The hand-chain shaft of a beam trolley needs a housing on the outside of one side plate. Datum is the plate's outer face, outwards positive.

The plate is 20 mm thick with a 26 mm bore. The shaft runs in two flanged bushes: 21.06 mm outside, 15 mm long, with flanges 24 mm across and 2 mm thick. The inner flange lies level against the plate's inner face. The outer one must end at 29 mm, just short of the chain wheel's hub. The bushes have to be in line, and grease must reach the space between them from outside.

In a hard pull the shaft presses sideways on the outer bush with up to 2 kN. The trolley works indoors in dust. 1,500 a year.

One through bore for both bushes keeps them in line, so the housing is a single turned tube with a 21 mm bore. It is S355, which can be welded to the plate. The bush seats are reamed after welding, so heat cannot spoil them.

A 25.96 mm spigot fills the plate's bore to its inner face, where the first bush sits. Outside, the tube is 28 mm across. This leaves a 1 mm shoulder that stops it on the plate, with a short relief behind it so that it seats flat. The tube is 27 mm long; with the 2 mm bush flange it ends at 29.

In a hard pull 2 kN acts at the outer bush's middle, 22 mm from the far end of the relief, and gives 44 N m. At the relief, 25 mm outside, that is 57 MPa. A 2.5 mm grease hole sits 10 mm out, in the 17 mm gap between the bushes.

The part in OpenSCAD (millimetres):

```openscad
// Bearing tube.

$fn = 96;

PLATE_T = 20;
BOLT_CHAMFER = 3;
NUT_H = 31;
SLEEVE_L = 67;
SHIM_T = 4; // one lies under each nut as its washer
INNER_X = PLATE_T / 2 + SLEEVE_L;
OUTER_X = INNER_X + PLATE_T;
CHAIN_W = 17;
CHAIN_GAP = 10;
CHAIN_X = OUTER_X + SHIM_T + NUT_H + BOLT_CHAMFER + CHAIN_GAP + CHAIN_W / 2;
HUB_Z0 = -27;
TUBE_D = 28;
GREASE_D = 2.5;
GREASE_Z = 10;
SPIGOT_D = 26;
TUBE_BORE = 21;
END_PLAY = 1;
BUSH_FLANGE_T = 2;
TUBE_L = CHAIN_X + HUB_Z0 - END_PLAY / 2 - BUSH_FLANGE_T - OUTER_X;
RELIEF_W = 2.5;
SLIP = 0.04;
BREAK = 0.5;
eps = 0.01;

module tube() {
    tube_r = TUBE_D / 2;
    relief_r = SPIGOT_D / 2 - BREAK;
    spigot_r = (SPIGOT_D - SLIP) / 2;
    bore_r = TUBE_BORE / 2;

    rotate_extrude()
        polygon([
            [bore_r + BREAK, -PLATE_T],
            [spigot_r - BREAK, -PLATE_T],
            [spigot_r, -PLATE_T + BREAK],
            [spigot_r, -RELIEF_W],
            [relief_r, -RELIEF_W],
            [relief_r, 0],
            [tube_r, 0],
            [tube_r, TUBE_L - BREAK],
            [tube_r - BREAK, TUBE_L],
            [bore_r + BREAK, TUBE_L],
            [bore_r, TUBE_L - BREAK],
            [bore_r, -PLATE_T + BREAK]
        ]);
}

module grease_hole() {
    translate([0, 0, GREASE_Z])
        rotate([-90, 0, 0])
            cylinder(d = GREASE_D, h = TUBE_D / 2 + eps);
}

difference() {
    tube();
    grease_hole();
}
```
